A prosthetic index finger picks up coins and pens against a thumb, and needs a soft gripping end. Datum: the end segment's pivot pin, z toward the tip, y toward the back, mm.

- Bone to be covered: a tang 6.4 wide from z 15.9 up to z 33, its palm side at y −4.2; below it a shoulder 12.6 wide, and an eye 9.8 wide whose palm side is flat at y −8.8, from z 8.7 up.
- The eye's link pin lies at y −4.9, z 9.3. It holds the two arms of the finger's frame, which pass beside the eye with 10.3 between them.
- A hard cover takes the back; the two meet along a curve near (y, z) −3, 18; 0.4, 21.6; −1.9, 30; −4.4, 39.
- In a fist the palm side of the eye passes close over the finger's inner pad: nothing may stand below z 8.7 or more than 1.2 proud of the flat.
- The thumb meets the tip on a plane 42° to the segment's length.
- Segment length 50 at most.
- Loads: 10 N in a pinch, 100 N when leaned on. Skin oils, washing.
- 150 a year.

A pinch holds a thin object only if both faces lie flat on it. The end is therefore cut to a flat at 42° to the finger, parallel to the thumb. The rest of the end stays round.

Silicone grips well and stands skin oils and washing. It is compression moulded, as the piece has to be soft and 150 a year suit a simple mould.

Four grooves, 1.3 mm wide and up to about 1 mm deep, cross the pad at 2.85 mm pitch. They give edges that catch on smooth objects.

The rubber wraps the tang's flanks and lies on its palm side, so that a push there presses it onto metal and doesn't load the bond alone. But the tang ends at z 33, and three of the four grooves and the flat lie past it. There the hard cover backs the rubber, and the cover's own bond to the bone has to be laid out for the 100 N. Over the bone's eye the rubber thins to an apron of 0.8 to 1.0 mm. The apron is 9.6 mm wide and ends level with the bone's flat, which keeps the way free in a fist.

The model, in FreeCAD:

```python
"""Index tip."""

import math
import FreeCAD as App
import Part
from FreeCAD import Vector

CRANK_L, CRANK_TILT, DISTAL_TILT = 10.5, 88, 60
BONE_W = 9.8
TANG_W = 6.4
APRON_FACE = ((-4.7, 8), (-4.9, -0.6))  # top and hem, from the link pin; the hem ends with the bone's flat
DISTAL_ROWS = ((0.5, 4.6, -5, 5.4), (6, 6.1, -9, 5.8), (13, 6.6, -10.3, 5.8), (19, 6.3, -8.6, 5.4), (25.5, 5.9, -6.8, 4.6),
               (32, 6.6, -10, 3.3), (39, 7.1, -12.4, 1.2), (44, 6.6, -12.5, -1), (47, 4.9, -11.3, -3.2), (48.6, 1.5, -8.7, -6.3))
DISTAL_SIZES = {"long": (1.05, 1), "medium": (0.95, 0.97), "short": (0.84, 0.9)}  # length and girth beyond the root
TANG = ((-4.2, 33, 1), (-1.8, 33, 1), (2, 20, 6))


def lean(length, angle, start=(0, 0)):
    """The (y, z) that lies at a length from start, leaning from z toward -y."""
    return start[0] - length * math.sin(math.radians(angle)), start[1] + length * math.cos(math.radians(angle))


def polar(radius, angle):
    return radius * math.cos(math.radians(angle)), radius * math.sin(math.radians(angle))


def rounded(corners):
    """A polygon through corners (y, z, radius)."""
    points = [Vector(0, y, z) for y, z, _ in corners]
    bends = []
    for k, (_, _, radius) in enumerate(corners):
        p = points[k]
        if radius:
            u = (points[k - 1] - p).normalize()
            v = (points[(k + 1) % len(points)] - p).normalize()
            half = u.getAngle(v) / 2
            reach = radius / math.tan(half)
            middle = p + (u + v).normalize() * (radius / math.sin(half) - radius)
            bends.append((p + u * reach, middle, p + v * reach))
        else:
            bends.append((p, p, p))
    edges = []
    for k, (start, middle, end) in enumerate(bends):
        if corners[k][2]:
            edges.append(Part.Arc(start, middle, end).toShape())
        edges.append(Part.LineSegment(end, bends[(k + 1) % len(bends)][0]).toShape())
    return Part.Face(Part.Wire(edges))


def slot(y, z, length, height):
    """A slot along y, centred on (y, z)."""
    r = height / 2
    c = length / 2 - r
    a, b = Vector(0, y - c, z - r), Vector(0, y + c, z - r)
    d, e = Vector(0, y + c, z + r), Vector(0, y - c, z + r)
    return Part.Face(Part.Wire([
        Part.LineSegment(a, b).toShape(),
        Part.Arc(b, Vector(0, y + c + r, z), d).toShape(),
        Part.LineSegment(d, e).toShape(),
        Part.Arc(e, Vector(0, y - c - r, z), a).toShape(),
    ]))


def across(face, half):
    """A side profile extruded to half on each side of the middle."""
    return face.translated(Vector(-half, 0, 0)).extrude(Vector(2 * half, 0, 0))


def between(rows, s):
    """The row at s (0 to 1) on smooth curves through the rows, which never overshoot them."""
    steps = [math.hypot(b[0] - a[0], max(abs(v - u) for u, v in zip(a[1:5], b[1:5]))) for a, b in zip(rows, rows[1:])]
    rates = [[(v - u) / h for u, v in zip(a, b)] for a, b, h in zip(rows, rows[1:], steps)]
    slopes = [rates[0], *([2 * p * q / (p + q) if p * q > 0 else 0 for p, q in zip(a, b)] for a, b in zip(rates, rates[1:])), rates[-1]]
    run, k = s * sum(steps), 0
    while k < len(steps) - 1 and run > steps[k]:
        run, k = run - steps[k], k + 1
    t, h = run / steps[k], steps[k]
    return [(1 + 2 * t) * (1 - t) ** 2 * a + t * (1 - t) ** 2 * h * p + t * t * (3 - 2 * t) * b + t * t * (t - 1) * h * q
            for a, b, p, q in zip(rows[k], rows[k + 1], slopes[k], slopes[k + 1])]


def oval(z, x0, x1, y0, y1, front=2, back=2, widest=0.5):
    """A section of a skin; front and back say how full its halves are: 2 is an ellipse, 5 nearly square."""
    points, mid = [], y0 + widest * (y1 - y0)
    for k in range(28):
        c, s = polar(1, 90 + k * 360 / 28)
        n, high = (back, y1 - mid) if s > 0 else (front, mid - y0)
        r = (abs(c) ** n + abs(s) ** n) ** (-1 / n)
        points.append(Vector((x0 + x1) / 2 + (x1 - x0) / 2 * r * c, mid + high * r * s, z))
    curve = Part.BSplineCurve()
    curve.interpolate(Points=points, PeriodicFlag=True, Parameters=[float(k) for k in range(29)])
    return Part.Wire([curve.toShape()])


def skin(rows, section, count=18):
    """A smooth solid through the rows."""
    return Part.makeLoft([section(*between(rows, k / (count - 1))) for k in range(count)], True, False, False, 8)


CRANK_EYE = lean(CRANK_L, CRANK_TILT - DISTAL_TILT)


def bone_side(tang=True):
    """The distal bone seen from the side: both eyes, the shoulder that wraps the frame's eye, and the tang for tip and cover."""
    y, z = CRANK_EYE
    top = [(TANG[0][0], z + 6.6, 1.6), *TANG] if tang else [(TANG[-1][0], z + 6.6, 5)]
    return rounded([(4.3, -4.3, 4.2), (-2.9, -4.3, 4.2), (y - 3.9, z - 0.6, 3.5), (y - 3.9, z + 6.6, 2), *top, (TANG[-1][0], 6, 3), (4.3, 2.5, 4)])


def stretched(z, size):
    return z if z < 13 else 13 + (z - 13) * DISTAL_SIZES[size][0]


def distal_skin(size):
    rows = []
    for z, half, palm, back in DISTAL_ROWS:
        girth = 1 + (DISTAL_SIZES[size][1] - 1) * min(max((z - 19) / 20, 0), 1)
        rows.append((stretched(z, size), half * girth, palm, palm + (back - palm) * girth))
    return skin(rows, lambda z, half, *ends: oval(z, -half, half, *ends, 2.2, 2.6, 0.56), 20)


def cover_side(size):
    """What the glossy cover takes of a distal segment, seen from the side."""
    return rounded([(-3, -5, 0), (-3, 18, 2), (0.4, stretched(22, size), 3), (-1.9, stretched(31, size), 20), (-4.4, stretched(40, size), 5),
                    (10, stretched(56, size), 0), (10, -5, 0)])


def distal_half(size):
    y, z = CRANK_EYE
    half = distal_skin(size).cut(across(cover_side(size), 10))
    half = half.cut(across(bone_side(tang=False), 10))
    half = half.cut(across(rounded([(4.2, -5, 0), (4.2, 1.5, 0), (0, 5, 0), (y - 3, z + 4.6, 0), (-20, z + 8, 0), (-20, -5, 0)]), 10))
    half = half.cut(across(bone_side(), TANG_W / 2))
    return half.removeSplitter()


size = "medium"
facet = True

tip = distal_half(size)

# an apron over the bone's eye
y, z = CRANK_EYE
top, hem = [(y + dy, z + dz) for dy, dz in APRON_FACE]
apron = across(rounded([(y, top[1], 0), (*top, 0), (*hem, 0.8), (y - 3.9, hem[1], 0), (y - 3.9, z + 3, 0), (y, z + 3, 0)]), BONE_W / 2 - 0.1)
apron = apron.cut(across(bone_side(), 10))
tip = tip.fuse(apron).removeSplitter()

# the heel ends flush with the apron
tip = tip.cut(across(rounded([(*hem, 0), (*top, 0), (-20, top[1], 0), (-20, hem[1], 0)]), 10))

# grip grooves
for y, z in ((-11.6, 33), (-12.8, 36), (-13.5, 39), (-13.6, 42)) + (() if facet else ((-13.1, 45),)):
    tip = tip.cut(across(slot(y, stretched(z, size), 4, 1.3), 10))

if facet:  # the flat that meets the thumb in a pinch
    flat = Part.makeBox(20, 14, 4, Vector(-10, -7, -2))
    flat = flat.rotated(Vector(0, 0, 0), Vector(1, 0, 0), 48).translated(Vector(0, -10.9, stretched(47.4, size)))
    tip = tip.cut(flat)

result = tip.removeSplitter()
Part.show(result)
```
